At the back of a demolition robot a hinged arm holds the mains cable off the ground. Please design the lug that it turns on.

The lug is welded to the outer face of a vertical steel rear plate; take that face as the datum. The hinge is an upright M12 bolt 35.7 mm behind it. The arm's foot rests on top of the lug over a nylon washer 37 mm in diameter, and a lock nut sits below. Springs clamp the joint with 2.2 kN, so the washer needs a flat face all round. A 6.35 mm bracing plate will be welded along each side.

Count the arm's weight and a tug on the cable together as 250 N downward, 450 mm behind the bolt. The joint lives outdoors in dust and rain. 300 a year.

The load is a bending moment of 250 N x 0.45 m = 113 N m at the bolt, so thickness matters most. I take 19 mm S355 plate, laser-cut. Across the bolt hole, the weakest section, 51.8 mm of width remain, and the stress is 113,000 / (51.8 x 19.05² / 6) = 36 MPa. That leaves plenty for knocks, and the lug stays flat under the friction joint.

It is 64 mm wide and ends 24 mm behind the bolt's axis, so the 37 mm washer lies wholly on the plate. The sides are straight and parallel for the bracing plates. The two free corners are rounded to 4 mm. The hole is 12.2 mm, closer than a normal clearance hole, because play there would show up many times larger at the arm's tip. It is drilled after the outline is cut, as a laser can't hold so close a fit through 19 mm of plate.

The part in CadQuery (millimetres):

```python
"""Cable lug, drawn where it sits on the machine: y points forward and z up.
The rear plate's outer face is at y = -664.35, and the lug's underside at z = 545."""

import cadquery as cq

T6 = 6.35
T19 = 19.05
TUB_REAR = -658
CABLE_PIVOT = -700
CABLE_LUG_Z = 545
CABLE_LUG_HALF = 32


def make_cable_lug():
    return (
        cq.Workplane("XY", origin=(0, 0, CABLE_LUG_Z))
        .polyline([
            (CABLE_LUG_HALF, TUB_REAR - T6),
            (CABLE_LUG_HALF, CABLE_PIVOT - 24),
            (-CABLE_LUG_HALF, CABLE_PIVOT - 24),
            (-CABLE_LUG_HALF, TUB_REAR - T6),
        ])
        .close()
        .extrude(T19)
        .edges("|Z").edges("<Y").fillet(4)
        .faces(">Z").workplane(origin=(0, CABLE_PIVOT, 0))
        .hole(12.2)
    )


result = make_cable_lug()
```
